- Door for a machine's electrical cabinet, opened by hand to 170 degrees.
- The frame's opening is 870 mm wide and 895 high, in flat 2 mm sheet.
- Datum: the opening's lower corner on the hinge side, which is the right side seen from outside. Hinge axes are 49 mm outside it, at heights of 160 and 735 mm, and 9 mm in front of the frame. M6 nuts for closing sit in the frame 898 mm across, at the same heights.
- The frame is free for 55 mm round the opening at the sides and below, and for 50 mm above.
- Seal: foam strip 15 mm wide and 25 thick, to be squeezed to 18.
- It carries a filter fan at (135, 210) and an outlet filter at (705, 790), each with four screws on a 105 mm square, and an earth stud.
- Metal dust outside. 120 a year.

The foam must be squeezed to 18 mm however hard the screws are turned, so the door is a shallow pan whose rim stops on the frame. With 2 mm sheet and a rim 20 mm deep, exactly 18 mm remains for the foam. The rim alone can't hold that beside the screws, which stand 12 mm inside the door's edge: an M6 screw turned to its usual 10 N m pulls about 8 kN, but bare sheet dents at about 3 kN, and the foam there would be squeezed below 18 mm. So each screw hole has a steel spacer tube welded behind it, 12 mm outside, 7 mm inside and 18 mm long. It passes the 8 kN to the frame at 107 N/mm2, less than half the yield of S235.

I laser-cut it from DC01 and fold four rims, which also stiffen the panel. They end 6 mm short of each corner to leave room for the bends. Hinge halves and spacer tubes are welded on before powder coating.

The pan is 950 x 975 mm and laps the opening by 40 mm all round, enough for the 15 mm strip; between the spacer tubes and the opening 22 mm remain. Seven slots of 84 x 7 mm serve each filter. The fan sits low by the hinges and the outlet high on the other side, so the air crosses the whole cabinet.

The model, in CadQuery:

```python
"""Cabinet door. A pan whose rim stops on the frame once the gasket is squeezed; z = 0 is its outside, and z runs into the cabinet.
x runs away from the hinges and y up; the datum, the opening's lower corner on the hinge side, lies at x = 7195, y = 190."""

import cadquery as cq

SKIN = 2  # sheet of the covers
EDGE_BREAK = 0.3  # of cut sheet edges that a hand meets
FOLD_R = 3
DOOR_X = (7155, 8105)
DOOR_Z = (150, 1125)
DOOR_DEEP = 20
DOOR_SCREWS = [(DOOR_X[1] - 12, z) for z in (350, 925)]
SPACER = (12, 7)  # tube behind each closing screw, outside and inside: keeps the screw from denting the panel
FAN_AT, VENT_AT, FAN_HOLES = (7330, 400), (7900, 980), [(u, v) for u in (-52.5, 52.5) for v in (-52.5, 52.5)]
DOOR_EARTH = (7400, 230)
CLEAR = {3: 3.4, 4: 4.5, 5: 5.5, 6: 6.6, 8: 9, 10: 11, 12: 13.5, 16: 17.5}


def round_each(centres, pattern):
    return [(x + u, y + v) for x, y in centres for u, v in pattern]


def drum(d, height, at):
    """Cylinders at the points of the XY plane, from z = 0 up."""
    return cq.Workplane("XY").pushPoints(at).circle(d / 2).extrude(height)


def break_edges(sheet, t=SKIN):
    """Bevels the outline and the openings of a sheet on both faces."""

    def through(edge):
        return abs(edge.Length() - t) < 0.001

    cut_faces = sheet.faces().filter(lambda face: any(through(edge) for edge in face.Edges()))
    return cut_faces.edges().filter(lambda edge: not through(edge)).chamfer(EDGE_BREAK)


def folded(width, length):
    """Channel along y, centred on the origin, with its outside on z = 0; FOLD_R is the inside radius."""
    base = (True, True, False)
    outer = (
        cq.Workplane("XY")
        .box(width, length, DOOR_DEEP, centered=base)
        .edges("|Y and <Z")
        .fillet(FOLD_R + SKIN)
    )
    inner = (
        cq.Workplane("XY", origin=(0, 0, SKIN))
        .box(width - 2 * SKIN, length, DOOR_DEEP, centered=base)
        .edges("|Y and <Z")
        .fillet(FOLD_R)
    )
    return outer.cut(inner)


corner = FOLD_R + SKIN + 1
width, height = DOOR_X[1] - DOOR_X[0], DOOR_Z[1] - DOOR_Z[0]

door = (
    folded(width, height - 2 * corner)
    .union(folded(height, width - 2 * corner).rotate((0, 0, 0), (0, 0, 1), 90))
    .translate((sum(DOOR_X) / 2, sum(DOOR_Z) / 2, 0))
)

slots = (
    cq.Workplane("XY")
    .pushPoints(round_each([FAN_AT, VENT_AT], [(0, 12 * k) for k in range(-3, 4)]))
    .slot2D(84, 7)
    .extrude(SKIN)
)
door = break_edges(door.cut(slots))

door = (
    door.cut(drum(CLEAR[6], SKIN, DOOR_SCREWS))
    .cut(drum(6, SKIN, [DOOR_EARTH]))
    .cut(drum(CLEAR[5], SKIN, round_each([FAN_AT, VENT_AT], FAN_HOLES)))
)

# welded on, and level with the rim
spacers = (
    cq.Workplane("XY", origin=(0, 0, SKIN))
    .pushPoints(DOOR_SCREWS)
    .circle(SPACER[0] / 2)
    .circle(SPACER[1] / 2)
    .extrude(DOOR_DEEP - SKIN)
)

result = door.union(spacers)
```
